A foot-pumped scissor lift table for 350 kg needs two side members for its base, 4,000 a year, which also guide the rollers of the lower arms. Lengths run from the rear end bar, heights from the top of the cross beams underneath: each 38 mm roller travels from 158 to 410 mm, lies 183 to 203 mm from the table's middle plane on a journal that comes from the middle and ends at 208 mm, and under load must keep its axis 26 mm up, level with the fixed arm pivots at 855 mm. Those pivots' 20 mm bores are reamed from outside the table after welding; the front end bar stands at 895 mm, and at lift-off each roller presses upward with 3 kN while the ram stretches each side with 22 kN, and 1.5 times that must leave nothing bent.

The ram lifts the rollers at lift-off and they drop when it lets go, so the rail needs a track above and below them. A channel open to the middle gives both in one piece, laser-cut and folded from 5 mm S420MC.

- **Height:** 50 mm outside and 40 mm inside, which leaves a 38 mm roller 2 mm of play. The upper track lies 45 mm up, so a pressed roller's axis sits at 45 - 19 = 26 mm, level with the pivots.
- **Width:** the 38 mm flanges reach from 177 to 215 mm. The roller runs wholly on them, 2 mm short of the inside bend, and the journal clears the web by 2 mm.
- **Hole:** 23 mm, at mid-height of the web and so 1 mm below the pivot axis. A 20 mm reamer still passes with 0.5 mm to spare. The hole is only 3.5 mm from the bends, so it is drilled after folding.

The pull gives 22,000 / 435 mm² = 51 MPa beside the hole. Local peaks near the front pivots are estimated at up to 260 MPa. At 1.5 times the load that makes 390 MPa, 35 MPa above the yield point of S355, so a rail of that steel would yield there. S420MC yields at 420 MPa, which leaves 30 MPa, and it still folds to the 5 mm inside radius. As the peaks are only estimated, they still need a test at 1.5 times the load.

CAD program (CadQuery, mm):

```python
"""Rail, lying on its web: x runs from the rear end, y = 0 is mid-height, 25 mm above the cross beams."""

import cadquery as cq

PLATE = 5  # S420MC: S355 would yield near the front pivots
BASE_L = 895
RAIL_H, RAIL_W, RAIL_HOLE = 50, 38, 23  # the hole lets the reamer through to the pivot lugs
PIVOT_X = 855


def channel(web, flange, t, length):
    """Folded channel along x, with its back on z = 0 and its flanges up."""
    inside = (
        cq.Workplane("XY", origin=(0, 0, t))
        .box(length, web - 2 * t, flange - t, centered=(False, True, False))
        .edges("|X and <Z")
        .fillet(t)
    )
    return (
        cq.Workplane("XY")
        .box(length, web, flange, centered=(False, True, False))
        .edges("|X and <Z")
        .fillet(2 * t)
        .cut(inside)
    )


pivot_hole = cq.Workplane("XY").center(PIVOT_X, 0).circle(RAIL_HOLE / 2).extrude(RAIL_W)

result = channel(RAIL_H, RAIL_W, PLATE, BASE_L).cut(pivot_hole)
```
